Screwed to a motor's housing, this piece is the fixed half of a hand-turned cable outlet that must be watertight, turn through 240 degrees and withstand 6 N m at the end of its travel. Heights are from the housing's pad, which is 26.6 mm square with a 20 mm bore 4.5 mm deep, a 1.5 mm O-ring in a recess 23.8 mm across and 1.15 mm deep, and four M2.5 threads on a 20.4 mm square for screws with 5 mm heads. The outlet's neck comes down through the middle: 16.36 mm across with an O-ring of 1.5 mm cord on a 14 mm groove at height 4.9, then 15.96 mm with a spring friction ring for a 16 mm bore from -2.7 to 2.3, and a 1.6 mm wire ring at -4.5 that stops it lifting; the outlet rests at height 7, where its underside has a track 3.5 mm deep between radii 8.5 and 10.55 mm, 285 degrees long. 20,000 a year.

Lug, scallops and flange come out of one tool in zinc, and only the fits are turned: spigot, seal face and bore.

The 25.6 mm square flange is 5 mm thick and presses the pad's O-ring from 1.5 to 1.15 mm. A 19.96 mm spigot centres it. Above, a 25 mm disc rises to height 7 as the outlet's bearing face, scalloped at 2.8 mm radius round the 5 mm screw heads.

The bore is 16 mm for the friction ring and 16.4 mm above height 2.7 for the O-ring, which it squeezes by 20%. The step keeps the friction ring from scoring the sealing surface as the neck goes in. A cone at the lower end seats the wire ring and keeps it in its groove.

The stop lug spans 45 degrees, leaving 240 of the track's 285. 6 N m at 9.5 mm is 630 N; over 12.3 mm² that is 51 MPa of shear, and with bending about 115 MPa, which zinc bears.

CAD program (CadQuery, mm):

```python
"""Connector base."""

import math
import cadquery as cq

DRAFT = 1  # degrees, on the castings
LEAD = 0.4  # lead-in chamfers
PLAY = 0.04  # clearance of machined spigots and swivels
CLEARANCE = {2.5: 2.9, 3: 3.4}  # holes for screws
PAD_BORE = 20
BASE, BASE_R, BASE_T, DISC_D, DISC_Z, SCALLOP_R = 25.6, 2.6, 5, 25, 7, 2.8
BASE_HOLES = 20.4
BASE_SCREW = 2.5
BASE_SPIGOT_H = 4
NECK_D = 16
STOP_IN, STOP_OUT, STOP_H, STOP_SPAN = 8.7, 10.35, 3.3, 45  # stop lug: 115 MPa under 6 N m
NECK_SEAL_D = 16.4
NECK_STEP_Z = 2.7
SNAP_SEAT = 0.7


def polar(radius, degrees):
    return radius * math.cos(math.radians(degrees)), radius * math.sin(math.radians(degrees))


def corners(a, b):
    return [(a, b), (-a, b), (-a, -b), (a, -b)]


def turned(profile):
    """The solid of a closed profile of (place along the axis, diameter)."""
    return (
        cq.Workplane("XZ")
        .polyline([(d / 2, at) for at, d in profile])
        .close()
        .revolve(360, (0, 0, 0), (0, 1, 0))
    )


def filled(profile):
    """An open profile, closed along the axis."""
    return [(profile[0][0], 0), *profile, (profile[-1][0], 0)]


BASE_SCREWS = corners(BASE_HOLES / 2, BASE_HOLES / 2)


def base_body():
    """Flange, disc and stop lug."""
    flange = (
        cq.Workplane("XY")
        .placeSketch(cq.Sketch().rect(BASE, BASE).vertices().fillet(BASE_R))
        .extrude(BASE_T, taper=DRAFT)
    )
    scallops = (
        cq.Workplane("XY", origin=(0, 0, BASE_T))
        .pushPoints(BASE_SCREWS)
        .circle(SCALLOP_R)
        .extrude(DISC_Z - BASE_T, taper=-DRAFT)
    )
    disc = (
        cq.Workplane("XY", origin=(0, 0, BASE_T))
        .circle(DISC_D / 2)
        .extrude(DISC_Z - BASE_T, taper=DRAFT)
        .cut(scallops)
    )
    lug = (
        cq.Workplane("XY", origin=(0, 0, DISC_Z))
        .moveTo(*polar(STOP_IN, -STOP_SPAN / 2))
        .lineTo(*polar(STOP_OUT, -STOP_SPAN / 2))
        .threePointArc((STOP_OUT, 0), polar(STOP_OUT, STOP_SPAN / 2))
        .lineTo(*polar(STOP_IN, STOP_SPAN / 2))
        .threePointArc((STOP_IN, 0), polar(STOP_IN, -STOP_SPAN / 2))
        .close()
        .extrude(STOP_H, taper=DRAFT)
    )
    return flange.union(disc).union(lug)


BASE_SPIGOT = [(-BASE_SPIGOT_H, PAD_BORE - PLAY - 2 * LEAD), (LEAD - BASE_SPIGOT_H, PAD_BORE - PLAY), (0, PAD_BORE - PLAY)]
BASE_BORE = [(-BASE_SPIGOT_H, NECK_D + 2 * SNAP_SEAT), (SNAP_SEAT - BASE_SPIGOT_H, NECK_D), (NECK_STEP_Z - LEAD, NECK_D), (NECK_STEP_Z, NECK_SEAL_D), (DISC_Z - 2 * LEAD, NECK_SEAL_D), (DISC_Z, NECK_SEAL_D + 2 * LEAD)]

base = (
    base_body()
    .union(turned(filled(BASE_SPIGOT)))
    .cut(turned(filled(BASE_BORE)))
    .copyWorkplane(cq.Workplane("XY", origin=(0, 0, DISC_Z)))
    .pushPoints(BASE_SCREWS)
    .hole(CLEARANCE[BASE_SCREW])
)

result = base
```
